- Keeps a shaft-mounted gearbox from turning with its output. The shaft carries the gearbox's weight; this piece takes only the torque.
- Datum: the output axis, on the gearbox's face; angles from straight ahead.
- Gearbox face: 110 mm spigot, 5 mm high, and six M10 threads on a 140 mm circle, the first at 0 degrees.
- Reaction point: a 25 mm pin on the hull, 190 mm from the axis at 100 degrees. A bonded rubber bush, 50 mm outside with a 24 mm long outer sleeve, sits between pin and arm.
- Torque: 1,220 N m at peak, 1,600 N m in an emergency stop, both ways.
- Room: 30 mm from the gearbox's face to the hull's drive plate, screw heads included.
- 200 a year, inside a dry hull.

An emergency stop puts 1,600 / 0.19 = 8.4 kN on the bush, square to the arm. A flat plate is stiff in just that direction, so I laser-cut it from 8 mm S355. With M10 screw heads on top it takes 18 of the 30 mm.

The outline joins an 86 mm radius round the gearbox's face to a 38 mm radius round the bush. At 86 mm from the axis, 104 mm from the bush, it is 133 mm wide; 870 N m there gives 37 MPa.

The bush is pressed in, so its 50 mm hole is cut small and then bored. The ring round it is 13 mm wide.

The central hole is 110.4 mm, a loose fit on the spigot, and six 11 mm holes take the screws. Exact centring isn't needed, as the rubber gives way to small errors.

The model, in CadQuery:

```python
"""Torque arm. The gearbox rides on the drive shaft; this arm only keeps it from turning, through a rubber bush, so nothing has to be in line.

The origin is on the output axis, in the middle of the plate's thickness: 4 mm off the gearbox's face. x is straight ahead.
"""

import math
import cadquery as cq

CLEARANCE = {3: 3.4, 4: 4.5, 5: 5.5, 6: 6.6, 8: 9, 10: 11, 12: 13.5}  # ISO 273 medium
GEARBOX_PILOT = 110
GEARBOX_CIRCLE = 140
GEARBOX_SCREW = 10
GEARBOX_SCREWS = 6
TORQUE_L, TORQUE_ANGLE, TORQUE_T, TORQUE_R, TORQUE_EYE_R, TORQUE_PLAY = 190, 100, 8, 86, 38, 0.4
TORQUE_BUSH = 50


def polar(length, angle, start=(0, 0)):
    return start[0] + length * math.cos(math.radians(angle)), start[1] + length * math.sin(math.radians(angle))


def bearing_of(a, b=(0, 0)):
    """The direction from b to a, in degrees."""
    return math.degrees(math.atan2(a[1] - b[1], a[0] - b[0]))


def flank(a, ra, b, rb):
    """The angle between the line from a to b and the normal of a tangent to both circles."""
    return math.degrees(math.acos((ra - rb) / math.dist(a, b)))


GEARBOX_HOLES = [polar(GEARBOX_CIRCLE / 2, 360 * k / GEARBOX_SCREWS) for k in range(GEARBOX_SCREWS)]
TORQUE_EYE = polar(TORQUE_L, TORQUE_ANGLE)


def link(a, ra, b, rb):
    """Two circles and the tangents between them."""
    way, side = bearing_of(b, a), flank(a, ra, b, rb)
    return (
        cq.Workplane("XY", origin=(0, 0, -TORQUE_T / 2))
        .moveTo(*polar(ra, way - side, a))
        .lineTo(*polar(rb, way - side, b))
        .threePointArc(polar(rb, way, b), polar(rb, way + side, b))
        .lineTo(*polar(ra, way + side, a))
        .threePointArc(polar(ra, way + 180, a), polar(ra, way - side, a))
        .close()
    )


result = (
    link((0, 0), TORQUE_R, TORQUE_EYE, TORQUE_EYE_R)
    .pushPoints([(0, 0)])
    .circle((GEARBOX_PILOT + TORQUE_PLAY) / 2)
    .pushPoints(GEARBOX_HOLES)
    .circle(CLEARANCE[GEARBOX_SCREW] / 2)
    .pushPoints([TORQUE_EYE])
    .circle(TORQUE_BUSH / 2)
    .extrude(TORQUE_T)
)
```
